- Joins a supply lead to a carbon brush in a small 24 V motor, and is the stop behind the brush's spring.
- It stands in a slot of a plastic brush holder. Datum: the slot's floor. The slot is 4.74 mm wide, 0.8 mm thick and 4.1 mm high, open at the top.
- The spring, 2.4 mm across, presses on one face with 0.7 N, centred 1.6 mm above the floor.
- The brush's copper pigtail, 0.5 mm thick, comes out through the spring and is soldered to this part. Brush, spring and pigtail are already in place when this part is pushed down into the slot.
- The lead has a 0.75 mm bundle of strands, to be soldered 5.2 mm above the floor.
- Current: 0.6 A, and 4.3 A in a jam until the fuse blows.
- Two in each motor, 400,000 a year. It must stay in its slot without further parts.

Since the pigtail is already in the way, the terminal has to come down over it. Its lower end is therefore a fork: a 0.9 mm slot, open at the bottom and 2.05 mm high, straddles the 0.5 mm pigtail. The slot is narrower than the spring, so the prongs still give the spring a seat.

Everything lies in one flat plane, so it is stamped from 0.8 mm brass strip without a bend. Brass conducts and solders well, and tin plating helps the solder.

The body is 4.8 mm wide, 0.06 mm over the slot. A barb on each edge stands out another 0.15 mm. It slopes so that the terminal goes in easily and bites when pulled back.

Above the holder a 3.2 mm tag carries the lead in a 1 mm hole, at the height asked. If one prong carries all the current, it has (4.8 - 0.9)/2 x 0.8 = 1.56 mm² of brass, or 2.8 A/mm² in a jam.

The part in OpenSCAD (millimetres):

```openscad
// Terminal. A fork that seats the spring and straddles the pigtail, with a tag for the lead.
// Drawn lying flat: y = 0 is the floor of the holder's slot, and y points up out of it.

$fn = 96;

BRUSH_W = 3;
BRUSH_PLAY = 0.2;
TERMINAL_W = 4.8;
TERMINAL_H = 4.2;
TERMINAL_T = 0.8;
FORK_W = 0.9;
BARB = 0.15;
BARB_FROM = 1;
BARB_TO = 2;
TAG_W = 3.2;
TAG_Z = 5.2;
TAG_HOLE = 1;
TAG_CORNER = 0.35;
TUNNEL = BRUSH_W + BRUSH_PLAY;

// rounds outer and inner corners alike
module fillet(r) {
    offset(r = r) offset(r = -2 * r) offset(delta = r) children();
}

module flat() {
    difference() {
        union() {
            fillet(TAG_CORNER) {
                translate([-TERMINAL_W / 2, 0]) square([TERMINAL_W, TERMINAL_H]);
                translate([-TAG_W / 2, 0]) square([TAG_W, TAG_Z + TAG_W / 2]);
            }
            // bites into the brush holder
            polygon([
                [TERMINAL_W / 2, BARB_FROM],
                [TERMINAL_W / 2 + BARB, BARB_TO],
                [-TERMINAL_W / 2 - BARB, BARB_TO],
                [-TERMINAL_W / 2, BARB_FROM]
            ]);
        }
        hull()
            for (y = [-TUNNEL / 2, TUNNEL / 2])
                translate([0, y]) circle(d = FORK_W);
        translate([0, TAG_Z]) circle(d = TAG_HOLE);
    }
}

linear_extrude(height = TERMINAL_T) flat();
```
